A pawl in a small clutch is kept in either of two positions by a sprung pin, and this part guides that pin, which moves about 0.3 mm twice a stride for a million strides. It stands between two plates 14 mm apart, in facing pockets 9 mm square with 3 mm corners and 1.5 mm deep. The pin points from it at the pawl's shaft, whose axis is 12 mm from the pockets' centre, and works 11.4 mm above the inner face of the lower plate; it has a 3.44 mm head and a 1.94 mm stem 6.5 mm long, with a spring of 2.9 mm outside diameter round the stem that gives 0.8 N. Grease may dry out between services, the cover lifts off along the part's length, and 20 are needed a year.

With only 0.8 N behind it, the pin must not stick, even dry. I mill the holder from acetal, in which a hardened pin slides without grease.

It is a plain bar, 8.9 mm square and 16.85 mm long. That leaves 0.05 mm at each side of its pockets and 0.15 mm in length, so the pockets hold it without screws and the cover still closes.

The pawl's cam pushes the pin sideways as well as back, and a pin guided at one end would tilt and jam. The cross hole is therefore stepped: 3.5 mm for the head, 6.45 mm deep, and 2 mm for the stem through the last 2.45 mm. The spring lies shut in between the two, and the step is its seat. Both bores are reamed from the same side, so they share one axis, 12.9 mm from the bar's lower end. About 2.7 mm of wall is left beside the head.

The part in CadQuery (millimetres):

```python
"""Detent holder.

The origin is the middle of the bar's lower end, 1.5 mm below the lower plate's inner face; z runs up the bar and y toward the pawl.
PULLEY_BACK, PULLEY_FACE, RATCHET_AT, RATCHET_TOP, PAWL_LOW and DETENT_LEVEL are heights above the lower plate's outer face.
"""

import cadquery as cq

PLATE = 2.6
PLATE_GAP = 14
FLANGE_THICK = 1
GROOVE_WIDE = 4.4
PULLEY_BACK = 3.6
PULLEY_FACE = PULLEY_BACK + 2 * FLANGE_THICK + GROOVE_WIDE
RING_THICK = 1
RATCHET_AT, RATCHET_WIDE = PULLEY_FACE + 2 * RING_THICK, 3.5
RATCHET_TOP = RATCHET_AT + RATCHET_WIDE
HOLDER, HOLDER_CORNER, HOLDER_SINKS, HOLDER_PLAY = (9, 9), 3, 1.5, 0.05  # it sits in a pocket of each plate
HOLDER_LONG = PLATE_GAP + 2 * HOLDER_SINKS - 0.15
DETENT_STEM = 2
DETENT_HEAD = 3.5
DETENT_BORE = 6.5

PAWL_LOW = RATCHET_AT + 0.5
DETENT_LEVEL = (PAWL_LOW + RATCHET_TOP) / 2
HOLDER_GUIDE = DETENT_LEVEL - PLATE + HOLDER_SINKS

mouth = cq.Workplane("ZX", origin=(0, HOLDER[1] / 2, HOLDER_GUIDE))

holder = (
    cq.Workplane("XY")
    .rect(HOLDER[0] - 2 * HOLDER_PLAY, HOLDER[1] - 2 * HOLDER_PLAY)
    .extrude(HOLDER_LONG)
    .edges("|Z")
    .fillet(HOLDER_CORNER - HOLDER_PLAY)
    .copyWorkplane(mouth)
    .cboreHole(DETENT_STEM, DETENT_HEAD, DETENT_BORE)
)

result = holder
```
